Background: a toy's driving wheel consists of a soft tyre on a hub, and the hub turns with a steel axle. Datum: the wheel's middle plane on the axle's axis, outward positive.

- The axle is 2.5 mm across and knurled. Its shoulder, 3.5 mm across, faces outward at −4.85 mm and sets the hub's place.
- A fixed web faces the hub at +2.9 mm. Some end play must remain.
- From −2.2 mm inward, a turning gear comes down to 2.9 mm above the axis.
- The tyre is 3.5 mm wide with a 16.4 mm bore. A groove round its middle is 0.7 mm deep, about 1.7 mm wide at the mouth and 1 mm at the bottom. It must not walk off sideways.
- Load: 17 N down, 80 mN m at a stall.
- Make 100,000 a year.

The hub has no teeth and carries little, so polypropylene is enough, injection-moulded.

Its rim is 17.0 mm across and 3.5 mm wide, which stretches the tyre by 0.6 mm. A bead 0.6 mm high runs round the middle and sits in the tyre's groove. The mould parts through that bead, and the rim drafts away from it to both sides. The inner face stays at −1.75 mm, about 0.45 mm clear of the gear.

A sleeve reaches in to −4.85 mm and meets the axle's shoulder. It is 4.6 mm across at its end, so it passes 0.6 mm under the gear. Outward it ends at +2.7 mm, leaving 0.2 mm of end play. Together that makes the hub 7.55 mm long, with a 2.48 mm bore for the knurl and a lead-in at each end.

Both faces are cored to a 1.4 mm web and a 1.4 mm rim, which keeps the walls even.

The part in build123d (millimetres):

```python
"""Driving hub. +Z is outward; its sleeve reaches in to the axle's shoulder."""

import math
from build123d import *

DRAFT = 1.0
RIB_DRAFT = 0.6
THIN_WALL = 1.4
LEAD_IN = 0.3
BEVEL_WHEEL_TOE = 3.4
AXLE_D = 2.5
PRESS = 0.02
SMALL_LEAD_IN = 0.2
GEAR_HUB_D = 5.0
WHEEL_W = 3.5
TRACK = 16.5
RIM_D = 17
BEAD_H = 0.6
BEAD_W = 1.4
HUB_OUT = 2.7
FOOT = (Align.CENTER, Align.CENTER, Align.MIN)


def slope(degrees):
    return math.tan(math.radians(degrees))


def half_section(*points):
    """A polygon of (radius, height) corners, to revolve about Z."""
    with BuildSketch(Plane.XZ) as sketch:
        Polygon(*points, align=None)
    return sketch.sketch


def post(places, d, tip, root, draft=RIB_DRAFT, mode=Mode.ADD):
    """Round bosses or cored holes along Z, d across at the tip and widening to the root."""
    length = abs(tip - root)
    wide = d / 2 + length * slope(draft)
    with Locations(*[(x, y, min(tip, root)) for x, y in places]):
        if draft:
            Cone(*((wide, d / 2) if tip > root else (d / 2, wide)), length, align=FOOT, mode=mode)
        else:
            Cylinder(d / 2, length, align=FOOT, mode=mode)


def cut_bore(d, z0, z1, drafts=(0, 0), lead=LEAD_IN):
    """A through bore on the Z axis with a lead-in at each end. drafts: how it widens toward z0 and toward z1."""
    low, high = (d / 2 + (z1 - z0) * slope(draft) for draft in drafts)
    revolve(half_section((0, z1), (high + lead, z1), (high, z1 - lead), (low, z0 + lead), (low + lead, z0), (0, z0)), Axis.Z, mode=Mode.SUBTRACT)


def cut_dish(outer_r, face, floor, inner_r=GEAR_HUB_D / 2):
    """Cores a wheel out between its hub and rim."""
    revolve(half_section((inner_r, face), (outer_r, face), (outer_r - 0.1, floor), (inner_r + 0.1, floor)), Axis.Z, mode=Mode.SUBTRACT)


def wheel(rim_d, width, hubs):
    """A disc wheel about z = 0, drafted both ways from there. hubs: the height of the hub's end on each side that is cored out."""
    with BuildPart() as disc:
        for side in (-1, 1):
            post([(0, 0)], rim_d - width * slope(DRAFT), side * width / 2, 0, DRAFT)
        for end in hubs:
            face = math.copysign(width / 2, end)
            cut_dish(rim_d / 2 - THIN_WALL, face, math.copysign(THIN_WALL / 2, end))
            post([(0, 0)], GEAR_HUB_D - 0.4, end, face, DRAFT)
    return disc.part


def bead_section(base_r):
    return half_section((base_r - 0.2, -BEAD_W / 2 - 0.2), (base_r + BEAD_H, -BEAD_W / 2 + 0.2), (base_r + BEAD_H + 0.02, 0), (base_r + BEAD_H, BEAD_W / 2 - 0.2), (base_r - 0.2, BEAD_W / 2 + 0.2))


inner = BEVEL_WHEEL_TOE - TRACK / 2
with BuildPart() as hub:
    add(wheel(RIM_D, WHEEL_W, (inner, HUB_OUT)))
    revolve(bead_section(RIM_D / 2), Axis.Z)
    cut_bore(AXLE_D - PRESS, inner, HUB_OUT, lead=SMALL_LEAD_IN)

result = hub.part
```
